Slurry is poured onto filter paper in an open funnel, and a vacuum below draws the liquid through. This part is the perforated floor under the paper.

- **Funnel wall:** 304 stainless, 350 mm bore. The floor is welded in all round, its underside level with the wall's lower edge, where a cone begins.
- **Paper:** stock discs of 345 to 350 mm, laid by hand and possibly off centre. No hole may be left uncovered.
- **Load:** a blocked cake puts 0.098 MPa over the whole floor, 9.4 kN, without lasting bend.
- **Volume above:** the top face is at most 12 mm above the wall's lower edge, so that 20 L still fits.
- **Cleaning:** scooped and rinsed from above in place. No brush reaches the underside.
- **Contact:** water, ethanol and solids, 5 to 80 °C.
- **Demand:** 500 a year.

The underside can only be rinsed, so this is a flat plate without ribs, and its thickness alone carries the vacuum.

**Thickness.** At 5 mm, with the edge held by the weld, the stress is 0.75 × 0.098 × (175 / 5)² = 90 MPa. Holes of 4 mm at 16 mm pitch leave three quarters of the metal along a row, which raises it to about 120 MPa. A 3 mm plate would see 250 MPa before counting the holes, above the yield of 304.

**Holes.** There are 331: one in the middle and ten rings round it. The outermost end 162 mm from the centre. A 345 mm disc pushed against one side of the wall still reaches 170 mm on the other, so it overlaps them by 8 mm.

**Edge.** The plate is 349.8 mm across. It drops into the bore with 0.1 mm all round, which the weld bridges.

304 matches the wall for welding and resists water and ethanol. Laser cutting makes the outline and all the holes without a punch tool.

CAD program (CadQuery, mm):

```python
"""Filter plate."""

import cadquery as cq

FUNNEL_R = 175
PLATE_T = 5
WELD_GAP = 0.1  # the plate is dressed to the funnel wall, and the weld bridges 0.1
HOLE_D, HOLE_PITCH, HOLE_RINGS = 4, 16, 10

profile = cq.Workplane("XY").circle(FUNNEL_R - WELD_GAP).circle(HOLE_D / 2)
for ring in range(1, HOLE_RINGS + 1):
    profile = profile.polarArray(ring * HOLE_PITCH, 30 / ring, 360, 6 * ring).circle(HOLE_D / 2)

result = profile.extrude(PLATE_T)
```
